This part closes the front of a small servo motor and carries it on the machine. Take z rearward from the mounting face, x and y from the axis, seen from the rear.

- Machine: pilot 40 j6, 2.5 high; flange 60 square; four M5 cap screws (heads 8.5) on a 63 circle at 45°, fitted from behind.
- Shaft 12 mm. Lip seal 32 x 5 at z 3 to 8, with a DIN 472 ring 0.3 ahead of it.
- Bearing 28 x 8 at z 10.5 to 18.5, floating on a wave spring 27.6/23.2, 1.2 high, at its front.
- Stator housing from z 21: bore 51 JS6, 6.5 deep; M3 tie screws at (±25.8, ±13), 6 mm in; 2 mm dowel at (8, -27.3).
- Winding: film sleeve 47.7 across from z 12.5, end turns of 0.7 wire from z 18.6, the wires nearest the bearing centred at radius 18.98, z 18.98 and at radius 17.56, z 20.19; 2.5 mm of air from wire to metal, measured round the film.

Bearing load 260 N, torque 4.4 N m, IP65. 1,500 a year.

The shield has to centre a bearing to a stator bore, seal a shaft and still leave its corners to the M5 heads. I cut it from 6061-T6 square bar. Bearing seat and rear spigot are turned in one set-up, so they run true to each other.

The flange plate is 6.5 mm thick. Behind it the corners are recessed to 26.8 mm from the axis; a screw head reaches in to 31.5 - 4.25 = 27.25, so it clears by 0.45.

The sleeve reaches past the bearing's rear face, and the end turns come within 0.1 mm of it. An annular relief from 33 to 48 mm diameter, down to z 10, gives both room and leaves a bearing hub with a 2.5 mm wall, bevelled towards the winding. On the 45° bevel radius and z add up to 33.7, so the nearest wire clears it by (17.56 + 20.19 - 33.7) / √2 - 0.35 = 2.51 mm; the foremost one clears the bevel's outer edge by 2.70. Outward, the way round the film's front end is at least 18.6 - 12.5 = 6.1 mm. A 1.3 mm web parts seal and wave spring.

The spigot is 50.99 h6 and 4.5 long. Its groove leaves 0.75 mm for a 1 mm O-ring, a squeeze of 25%. The tie threads are 7 mm deep and lie outside that ring.

CAD program (CadQuery, mm):

```python
"""Front shield."""

import math
import cadquery as cq

FRAME = 60
SHIELD_L = 21
RIB_R = 1
NECK_WALL, NECK_FLOOR, NECK_R = 16.5, 26.8, 4  # wall and 45 degree floor, from the axis
LEAD_IN = 0.4
FLANGE_T, FLANGE_CLIP = 6.5, 7
PILOT_D = 40
PILOT_H = 2.5
BOLT_CIRCLE, BOLT_HOLE_D = 63, 5.5
BORE_D = 51
REGISTER_PLAY = 0.01  # the spigot centres the bearing to the stator housing's bore
SPIGOT_L = 4.5
WINDING_ROOM_D = 48
O_GROOVE_W = 1.5
O_GROOVE_DEPTH = 0.75
O_GROOVE_AT = 1.3
DOWEL_D = 2
DOWEL_HOLE = 4
DOWEL_AT = (8, -27.3)
PITCH = {2.5: 0.45, 3: 0.5}
DRILL_POINT = 118
TIE_X = 25.8
TIE_Y = 13
M3_DEEP = (3, 7, 8)
RING_32 = (32, 33.7, 1.2, 1.3)
RING_ROOM = 0.3  # the ring that backs up the lip seal stands clear of it
SEAL_D, SEAL_W, SEAL_Y = 32, 5, 3
SEAL_RING_Y = SEAL_Y - RING_ROOM - RING_32[2]
WEB_BORE_D = 22.5
FRONT_BEARING, FRONT_BEARING_Y = (12, 28, 8), 10.5  # 6001
WAVE_GAP = 1.2
WAVE_Y = FRONT_BEARING_Y - WAVE_GAP
HUB_D, HUB_END, HUB_BEVEL, RELIEF_FLOOR = 33, 18.8, 1.6, 10  # the bevel keeps the hub away from the end turns


def four(x, y):
    return [(x, y), (-x, y), (-x, -y), (x, -y)]


TIES = four(TIE_X, TIE_Y)


def neck_corners():
    """The frame's square with a recess in each corner, anticlockwise."""
    reach = FRAME / 2
    knee = NECK_FLOOR * math.sqrt(2) - NECK_WALL
    corners = [(reach, NECK_WALL), (knee, NECK_WALL), (NECK_WALL, knee), (NECK_WALL, reach)]
    points = []
    for _ in range(4):
        points += corners
        corners = [(-y, x) for x, y in corners]
    return points


def spigot_outline(bore, face, length, play):
    """From the spigot's tip to its shoulder."""
    r, tip = (bore - play) / 2, face + length
    return [(r - LEAD_IN, tip), (r, tip - math.copysign(LEAD_IN, length)), (r, face)]


def bore_outline(diameter, mouth, floor, lead_in=LEAD_IN):
    """From the chamfered mouth to the floor; lead_in is the chamfer's length."""
    r = diameter / 2
    return [(r + LEAD_IN, mouth), (r, mouth + math.copysign(lead_in, floor - mouth)), (r, floor)]


def ring_groove(ring, start):
    """From where to where the groove lies for a ring that begins there, and its diameter."""
    _, diameter, thickness, width = ring
    return start + (thickness - width) / 2, start + (thickness + width) / 2, diameter


PILOT = [(PILOT_D / 2 - LEAD_IN, -PILOT_H), (PILOT_D / 2, LEAD_IN - PILOT_H), (PILOT_D / 2, 0)]
SPIGOT = spigot_outline(BORE_D, SHIELD_L, SPIGOT_L, REGISTER_PLAY)
O_GROOVE = (SHIELD_L + O_GROOVE_AT, SHIELD_L + O_GROOVE_AT + O_GROOVE_W, BORE_D - 2 * O_GROOVE_DEPTH)
SEAL_BORE = bore_outline(SEAL_D, -PILOT_H, SEAL_Y + SEAL_W)
SHIELD_MOUTH = bore_outline(WINDING_ROOM_D, SHIELD_L + SPIGOT_L, HUB_END)
FRONT_SEAT = bore_outline(FRONT_BEARING[1], HUB_END, WAVE_Y)
RELIEF = [(HUB_D / 2 - HUB_BEVEL, HUB_END), (HUB_D / 2, HUB_END - HUB_BEVEL), (HUB_D / 2, RELIEF_FLOOR), (WINDING_ROOM_D / 2, RELIEF_FLOOR), (WINDING_ROOM_D / 2, HUB_END)]
SEAL_GROOVE = ring_groove(RING_32, SEAL_RING_Y)


def revolved(points):
    """A turned body from its half section (radius, z)."""
    return cq.Workplane("XZ").polyline(points).close().revolve(360, (0, 0), (0, 1))


def turned(points):
    """A turned body from (radius, z), closed along the axis."""
    return revolved([(0, points[0][1]), *points, (0, points[-1][1])])


def ring(start, end, diameter, other):
    return revolved([(diameter / 2, start), (other / 2, start), (other / 2, end), (diameter / 2, end)])


def point_length(diameter):
    return diameter / 2 / math.tan(math.radians(DRILL_POINT / 2))


def core_drill(size):
    return size - PITCH[size]


def drill(diameter, depth):
    """A pointed hole sunk from z = 0."""
    r = diameter / 2
    return revolved([(0, 0), (r, 0), (r, -depth), (0, -depth - point_length(diameter))])


def tap(thread):
    size, depth, drilled = thread
    return drill(core_drill(size), drilled).union(cq.Workplane("XY").circle(size / 2).extrude(-depth))


def sunk(tool, spots):
    """The tool at each spot of the shield's rear face."""
    return (
        cq.Workplane("XY", origin=(0, 0, SHIELD_L))
        .pushPoints(spots)
        .eachpoint(lambda loc: tool.val().moved(loc))
    )


flange = (
    cq.Workplane("XY")
    .rect(FRAME, FRAME)
    .extrude(FLANGE_T)
    .edges("|Z")
    .chamfer(FLANGE_CLIP)
    .faces(">Z")
    .workplane(origin=(0, 0, FLANGE_T))
    .polarArray(BOLT_CIRCLE / 2, 45, 360, 4)
    .hole(BOLT_HOLE_D)
)

neck = (
    cq.Workplane("XY", origin=(0, 0, FLANGE_T))
    .polyline(neck_corners())
    .close()
    .extrude(SHIELD_L - FLANGE_T)
    .edges("|Z")
    .filter(lambda e: math.hypot(e.Center().x, e.Center().y) < FRAME / 2)
    .fillet(NECK_R)
    .faces(">X or <X or >Y or <Y")
    .edges("|Z")
    .fillet(RIB_R)
)

shield = (
    flange.union(neck)
    .union(turned(PILOT))
    # spigot with its O-ring groove
    .union(turned(SPIGOT))
    .cut(ring(*O_GROOVE, BORE_D + 1))
    .cut(turned(SHIELD_MOUTH))
    # seal bore with its ring groove, web and bearing seat
    .cut(turned(SEAL_BORE))
    .cut(turned(FRONT_SEAT))
    .cut(cq.Workplane("XY").circle(WEB_BORE_D / 2).extrude(SHIELD_L))
    .cut(ring(*SEAL_GROOVE, WEB_BORE_D))
    # room for the end turns round the bearing hub
    .cut(revolved(RELIEF))
    .cut(sunk(tap(M3_DEEP), TIES))
    .cut(sunk(drill(DOWEL_D, DOWEL_HOLE), [DOWEL_AT]))
)

result = shield
```
